A drone's battery current, up to 300 A, is shared out by a circuit board behind its rear crossbeam. The board needs a case that can be filled with potting resin and screwed to the beam.

- Datum: middle of the beam's rear face; x across, y up, z rearward.
- The beam is tapped M3 at x ±63, y ±14.
- The board is 104 × 46 mm and lies from z 24 to 26. It has 3.2 mm holes at x ±47, y ±18 for 2.9 × 9.5 tapping screws, driven from the beam's side.
- Cable sockets on the board face the beam and must stay reachable from there.
- The battery socket's foot, 48 mm wide, comes down from above onto the board's rear and reaches z 34. Above the board's edge, at y 23.5 to 27.3, it runs forward to z 0.2.
- Room: the battery begins at z 39.6, the arms' hinge blocks lie on the beam's rear face from x ±69 outward, and a plate lies at y −29.
- It must resist fire and hosing. 1,200 a year.

I make the case a tray with its open side towards the beam. Laid on its back it holds the liquid resin, and once mounted its closed side faces the battery. All sockets for the cables stay at the open side.

It is moulded in a flame-retardant nylon with 30% glass, because a fault here has 300 A behind it. The outside is 112 × 54 × 37 mm with 2.2 mm walls, which leaves 2.6 mm to the battery and 2 mm to the plate below. The walls have 1° of draft.

Four bosses rise from the closed side to z 26 and carry the board. Their 2.5 mm pilot holes are 8.6 mm deep, enough for the screws after 2 mm of board. A notch 49 mm wide in the upper wall lets the battery socket's foot in, and the foot fills it but for a slit at each side. Below the resin's surface, which is at z 16, these slits are 0.1 to 0.3 mm wide and would let liquid resin seep out, so the notch's edges get a bead of alkoxy-curing silicone sealant, which doesn't corrode copper as acetic and some oxime kinds do, before the board and socket go in. It cures before the resin is poured. The core forms this notch, so the mould needs no slide. Ears 2.8 mm thick lie on the beam and take its four M3 screws outside the resin. They end at x ±68, which leaves 1 mm to the hinge blocks at each side. If they reached x ±69 they would leave no gap, and a case moulded slightly too wide wouldn't go in between the blocks.

CAD program (CadQuery, mm):

```python
"""Power housing."""

from math import radians, tan
import cadquery as cq

CLEAR = {3: 3.4, 4: 4.5, 5: 5.5, 6: 6.6, 8: 9}
POWER_EAR = (63, 14)
POWER_HOLES = (47, 18)
POWER_GAP = 24
POWER_T = 2
POWER_BOX = (112, 54, 37)
POWER_WALL = 2.2
POWER_EAR_T = 2.8
SOCKET_BODY = (48, 8)


def ring(x, y, radius):
    """An outline, its corners rounded."""
    return cq.Sketch().rect(x, y).vertices().fillet(radius)


def prism(x, y, height, draft, radius):
    """An outline that narrows by its draft on the way up, its corner radius constant."""
    by = 2 * height * tan(radians(draft))
    upper = ring(x - by, y - by, radius).moved(cq.Location(cq.Vector(0, 0, height)))
    return cq.Workplane("XY").placeSketch(ring(x, y, radius), upper).loft(ruled=True)


def four(plane, x, y):
    return plane.rarray(2 * x, 2 * y, 2, 2)


def power_form(wall=0):
    x, y, deep = POWER_BOX
    return prism(x - 2 * wall, y - 2 * wall, deep - wall, 1, 5 - wall)


def socket_notch():
    (wide, deep), wall = SOCKET_BODY, POWER_BOX[1] / 2
    return (
        cq.Workplane("XY", origin=(0, wall - 1, 0))
        .rect(wide + 1, 10)
        .extrude(POWER_GAP + POWER_T + deep + 0.1, taper=0.7)
    )


def power_room():
    roof = cq.Workplane("XY", origin=(0, 0, POWER_BOX[2])).workplane(invert=True)
    posts = four(roof, *POWER_HOLES).circle(6.8 / 2).extrude(POWER_BOX[2] - POWER_GAP - POWER_T, taper=0.7)
    return power_form(POWER_WALL).cut(posts)


top = POWER_GAP + POWER_T
ears = prism(2 * (POWER_EAR[0] + 5), 2 * (POWER_EAR[1] + 6), POWER_EAR_T, 1, 4)  # the ears end 1 mm short of the hinge blocks
screw_holes = four(cq.Workplane("XY", origin=(0, 0, top)), *POWER_HOLES).circle(2.5 / 2).extrude(8.6, taper=0.5)
ear_holes = four(cq.Workplane("XY"), *POWER_EAR).circle(CLEAR[3] / 2).extrude(POWER_EAR_T)

result = (
    power_form()
    .union(ears)
    .cut(power_room())
    .cut(screw_holes)
    .cut(ear_holes)
    .cut(socket_notch())  # its edges get a bead of sealant before the board and socket go in
)
```
